- Round lid for the side of a belt slide's end housing; each slide has one at either end, so 2,000 a year.
- Seat in the housing: 55.2 mm diameter, 3.2 deep, with four M4 threads on a 45 mm circle, at 45° to the horizontal.
- At one end it closes a 20 mm service hole. At the other it closes a slot 36.5 x 20.1, where the end of a loose axle lies 0.2 mm below the seat's floor and must not wander out.
- The housing's side should stay flush, because other equipment may stand against it.
- Keeps out dust and drips. It carries no belt load. -20 to 50 °C, removed only for service.

One cap serves both openings, since the seats are alike. It is a plain disc, 55 mm across and 3.2 thick: it drops into the seat with 0.1 mm all round and ends flush. A 0.5 mm chamfer on the inner edge leads it in and clears the corner of the seat.

The middle of the inner face is left flat and whole, so at the axle's end it also acts as the stop that keeps the axle in its slot.

Four countersunk M4 screws keep the outside smooth. Their sinks are 2.2 mm deep and leave 1 mm of straight hole below, enough for a lid without load.

It is turned from 6061-T6 bar, countersunk in a jig, tumbled and black anodised. Aluminium expands with the housing, so the small fit stays the same from cold to warm.

CAD program (CadQuery, mm):

```python
"""Bearing cap. Closes the far side of either housing."""

import math
import cadquery as cq

CLEARANCE = {3: 3.4, 4: 4.5, 5: 5.5}
SINK_D = {3: 6.72, 4: 8.96}  # ISO 10642 heads
LEAD_IN = 0.5
RECESS = 3.2  # depth of the seat, and so the cap's thickness
CAP_D = 55
CAP_PCD = 45
CAP_ANGLES = (45, 135, 225, 315)


def on_circle(pcd, angles):
    return [(pcd / 2 * math.cos(math.radians(a)), pcd / 2 * math.sin(math.radians(a))) for a in angles]


cap = (
    cq.Workplane("XY")
    .circle(CAP_D / 2)
    .extrude(-RECESS)
    .faces("<Z")
    .edges()
    .chamfer(LEAD_IN)
    .faces(">Z")
    .workplane(origin=(0, 0, 0))
    .pushPoints(on_circle(CAP_PCD, CAP_ANGLES))
    .cskHole(CLEARANCE[4], SINK_D[4], 90)
)

result = cap
```
